At the rear of a small quadcopter, one cap closes the body and gives access to the power switch and charging socket. Datum: the body's axis, y rearward from the body's middle, heights from the axis, mm.

- Body halves close round it: end wall y = 19.05 to 20 (leaning 0.8° forward), opening radius 8.9, outside radius 10.5; a recess 1.0 high each side at the parting, out to radius 9.75.
- Circuit board: 0.8 thick, underside at height 0.4. Its tongue is 11.6 wide to y = 21.4, then 9.2 wide to y = 22.45.
- Charging socket under the board: 7.65 wide, 3.4 high, mouth at y = 22.65, to be flush.
- Switch knob on top: 1.3 wide, centred at height 1.95, sliding 1.5 sideways and reaching y = 23.6.
- Warm air must leave here.
- The cap goes onto the board before both enter the body.
- 100,000 a year.

Board tip, socket and knob lie so close together that separate holes would leave slivers of plastic between them. I give them one stepped opening: 3.6 mm wide at the knob, 9.7 at the board and 8.2 at the socket. The outer face is flat at y = 22.7, level with the socket's mouth to 0.05 mm.

Two ribs grip the edges of the tongue, so that cap and board go into the body as one unit. The moulded gap and the board's routed width each stray by about 0.1, so with plain ribs and 0.04 mm of interference in all, the cap could be 0.16 loose and slip off. The ribs therefore stand 11.9 apart, and each has a pointed crest that the board crushes, with 11.35 between the crests: that is 0.25 of interference, of which 0.05 is left at worst. At most it is 0.45, or 0.23 a side, which the crests, 0.28 high, can take before the board meets the flat of the ribs. A grooved rim, trapped by the body halves, then holds the cap without fasteners. Crush ribs take up its play, and two keys keep it level.

Three slots, two above the opening and one below, let the air out.

The part is injection moulded in ABS. The groove needs two slides; the openings need none, because core and cavity meet through them.

The model, in build123d:

```python
"""Tail cap."""

import math
from functools import cache
from build123d import *

SPLIT = 18.3  # height of the parting and the cap's axis above the floor, as for BOARD_Z; the cap itself is drawn about z = 0
WALL, RIB = 0.95, 0.9
DRAFT = 0.8
PLAY = 0.15  # between moulded pieces, which stray by 0.1
HALF_LENGTH = 20
TAIL_R = 10.5
LIP = 1.6  # the end walls reach in this far, into the grooves of nose and tail
LEAD_IN, CRUSH = 0.3, 0.05  # chamfer where mouldings meet, and how far a crush rib is flattened
KEY_H, KEY_OUT = 1, 0.85  # two keys on the parting keep nose and tail level
POSTS = [(x * 7.5, y * 15.2) for x in (1, -1) for y in (1, -1)]
POST_D = 3
VENT_W = 1.4
FLANGE, GROOVE_BACK = 0.9, HALF_LENGTH - WALL - 2 * PLAY
DOME_CURVE = 16
TAIL_FLAT_R, TAIL_Y = 6.4, 22.7
TAIL_VENTS = [(4.4, 10.5), (6.7, 6), (-5.4, 9)]  # height from the axis, and length
PCB = 0.8
BOARD_PLAY = 0.25
BOARD_Z = 18.7
BOARD_NOTCH = POST_D / 2 + BOARD_PLAY - 0.05
TONGUE_W = 2 * (POSTS[0][0] - BOARD_NOTCH)
TIP_W = 9.2
CHARGE_H = 3.4
SWITCH_TRAVEL = 1.5
TONGUE_GRIP, TONGUE_GAP = 0.25, 0.3  # both sides together: interference of the crests with the board's tongue, and play between tongue and ribs
SLOPE = math.tan(math.radians(DRAFT))


def prism(plane, points, length):
    """An outline on a plane, drawn out evenly to both sides."""
    with BuildPart() as part:
        with BuildSketch(plane):
            Polygon(*points, align=None)
        extrude(amount=length / 2, both=True)
    return part.part


def mirrored(half):
    """A whole outline from its right half."""
    return half + [(-u, v) for u, v in reversed(half)]


def cap_rim(r, way):
    """From the inside of a cap round its flange and groove to its outer ring, as (radius, y); both edges of the groove are chamfered"""
    neck, front, back = r - LIP - PLAY, HALF_LENGTH, GROOVE_BACK
    points = [(neck - WALL, front + 0.5), (neck - WALL + 0.03, back - WALL), (neck + FLANGE - 0.2, back - WALL), (neck + FLANGE, back - WALL + 0.3),
              (neck + FLANGE, back - LEAD_IN), (neck + FLANGE - LEAD_IN, back), (neck, back), (neck, front), (r - 0.1 - LEAD_IN, front), (r - 0.1, front + LEAD_IN)]
    return [(radius, way * y) for radius, y in points]


def cap_grips(r, way):
    """Two keys across the groove, which the shells nip; four crush ribs on the neck, and two on the flange that draw the ring against the body"""
    neck, middle = r - LIP - PLAY, (HALF_LENGTH + GROOVE_BACK) / 2
    lip = HALF_LENGTH - WALL - SLOPE * (r - LIP)  # the inner face of the lip, where it leans in most
    with BuildPart() as key:
        with Locations((neck + KEY_OUT / 2 - 0.2, way * middle, 0)):
            Box(KEY_OUT + 0.4, WALL + 0.5, KEY_H + CRUSH)
    ridge = Pos(0, way * middle) * prism(Plane.XZ, mirrored([(0.6, neck - 0.2), (0.15, neck + PLAY + CRUSH)]), WALL + 0.5)
    ramp = [(GROOVE_BACK - 0.4, neck - 0.1), (lip + CRUSH, neck - 0.1), (lip + CRUSH, neck + 0.4), (GROOVE_BACK - LEAD_IN, neck + FLANGE - 0.05), (GROOVE_BACK - 0.4, neck + FLANGE - 0.05)]
    wedge = prism(Plane.YZ, [(way * y, z) for y, z in ramp], 1)
    return [Rot(0, turn, 0) * part for turn in (0, 180) for part in (key.part, wedge, Rot(0, 45, 0) * ridge, Rot(0, -45, 0) * ridge)]


@cache
def make_tail_cap():
    """A flattened dome with three vents and one stepped opening for switch, board and charge socket"""
    rim, board = cap_rim(TAIL_R, 1), BOARD_Z - SPLIT
    with BuildPart() as tail:
        with BuildSketch():
            with BuildLine():
                Polyline(*rim, (TAIL_R - 0.3, HALF_LENGTH + 0.7))
                RadiusArc((TAIL_R - 0.3, HALF_LENGTH + 0.7), (TAIL_FLAT_R, TAIL_Y), -DOME_CURVE)
                Polyline((TAIL_FLAT_R, TAIL_Y), (0, TAIL_Y), (0, TAIL_Y - WALL), (TAIL_FLAT_R - 0.3, TAIL_Y - WALL), (rim[0][0], HALF_LENGTH + 1), rim[0])
            make_face()
        revolve(axis=Axis.Y)
        add(cap_grips(TAIL_R, 1))
        crest, flat, bore, start = (TONGUE_W - TONGUE_GRIP) / 2, (TONGUE_W + TONGUE_GAP) / 2, rim[0][0] + 0.4, GROOVE_BACK - 0.3  # two ribs grip the edges of the board's tongue
        jaw = prism(Plane.XY, [(crest + 0.5, start), (bore, start), (bore, HALF_LENGTH + 1.3), (TAIL_FLAT_R - 0.3, TAIL_Y - 0.5), (crest - 0.1, TAIL_Y - 0.5), (crest - 0.1, start + 0.84)], RIB + 0.1)
        jaw &= prism(Plane.XZ, [(crest, 0), (flat, 0.2), (flat, 1), (bore + 1, 1), (bore + 1, -1), (flat, -1), (flat, -0.2)], 2 * TAIL_Y)  # leaves a pointed crest, which the board crushes
        add([Pos(0, 0, board + PCB / 2) * Rot(0, turn, 0) * jaw for turn in (0, 180)])
        with BuildSketch(Plane.XZ.offset(-TAIL_Y)):
            with Locations((0, board + PCB + 1.5)):
                RectangleRounded(SWITCH_TRAVEL + 2.1, 3, 0.3, align=(Align.CENTER, Align.MAX))
            with Locations((0, board + PCB / 2)):
                RectangleRounded(TIP_W + 2 * BOARD_PLAY, PCB + 2 * BOARD_PLAY, 0.2)
            with Locations((0, board - CHARGE_H / 2)):
                RectangleRounded(8.2, CHARGE_H + 2 * BOARD_PLAY, 0.3)  # for the Molex PicoBlade socket 53261-0271, 7.65 across its ears
            for height, length in TAIL_VENTS:
                with Locations((0, height)):
                    SlotOverall(length, VENT_W - 0.1)
        extrude(amount=WALL + 0.7, mode=Mode.SUBTRACT)
    return tail.part


result = make_tail_cap()
```
